Two corners of the vehicle carry a safety scanner that needs a low guard round it; 40 a year.

The datum is the upright line where the two side planes meet at 90°. The scanner's body is 56 mm across, with its axis 1 mm outside both planes. On each side a post offers a flat face 40 mm out from the plane, with two M6 threads 162 mm from the datum, 127 and 159 mm above the floor. A ledge ends at 113 mm and the scanner looks out through a window from 172 to 228 mm; stay between 113 and 172.

Below you runs a soft safety edge that must touch obstacles first. Fully pressed, it still reaches 59 mm out on the sides and 38 mm out along the corner's diagonal.

A single strip of 4 mm S235, laser cut and rolled round the corner, guards the scanner from both sides. It is 58 mm high, from 114 to 172 mm above the floor, so the scanner's window stays clear.

The bend decides the part. With an inside radius of 60 mm the strip passes the scanner's body with about 2 mm to spare and reaches 36 mm out on the diagonal, behind the pressed safety edge. A 70 mm radius would touch the scanner. A 50 mm radius would stand out 40 mm and hit an obstacle first.

On the sides the outer face is 44 mm out. Each wing ends 178 mm from the datum, 16 mm past its screws. The holes are 6.6 mm for the M6 screws.

The model, in CadQuery:

```python
"""Scanner fender. The z axis is the datum line; z = 0 is the fender's mid-height, 143 mm above the floor."""

import cadquery as cq

CLEAR = {3: 3.4, 4: 4.5, 5: 5.5, 6: 6.6, 8: 9, 12: 13.5, 16: 17.5, 20: 22, 30: 31}
GUARD_T = 4
POST_DEPTH = 40
FENDER_H, FENDER_WING, FENDER_R, FENDER_ALONG, FENDER_SCREW, FENDER_SCREW_DZ = 60, 178, 60, 162, 6, 16

GUARD_OUT = POST_DEPTH + GUARD_T


def make_scanner_fender():
    bend = POST_DEPTH - FENDER_R  # the bend's centre is at (bend, -bend)
    return (
        cq.Workplane("XY")
        .moveTo(-FENDER_WING, -GUARD_OUT)
        .lineTo(bend, -GUARD_OUT)
        .tangentArcPoint((GUARD_OUT, -bend), relative=False)
        .lineTo(GUARD_OUT, FENDER_WING)
        .lineTo(POST_DEPTH, FENDER_WING)
        .lineTo(POST_DEPTH, -bend)
        .tangentArcPoint((bend, -POST_DEPTH), relative=False)
        .lineTo(-FENDER_WING, -POST_DEPTH)
        .close()
        .extrude(FENDER_H / 2 - 1, both=True)
        # the screw holes, two in each wing
        .copyWorkplane(cq.Workplane("XZ", origin=(0, -GUARD_OUT, 0)))
        .pushPoints([(-FENDER_ALONG, b * FENDER_SCREW_DZ) for b in (-1, 1)])
        .hole(CLEAR[FENDER_SCREW], GUARD_T)
        .copyWorkplane(cq.Workplane("YZ", origin=(GUARD_OUT, 0, 0)))
        .pushPoints([(FENDER_ALONG, b * FENDER_SCREW_DZ) for b in (-1, 1)])
        .hole(CLEAR[FENDER_SCREW], GUARD_T)
    )


result = make_scanner_fender()
```
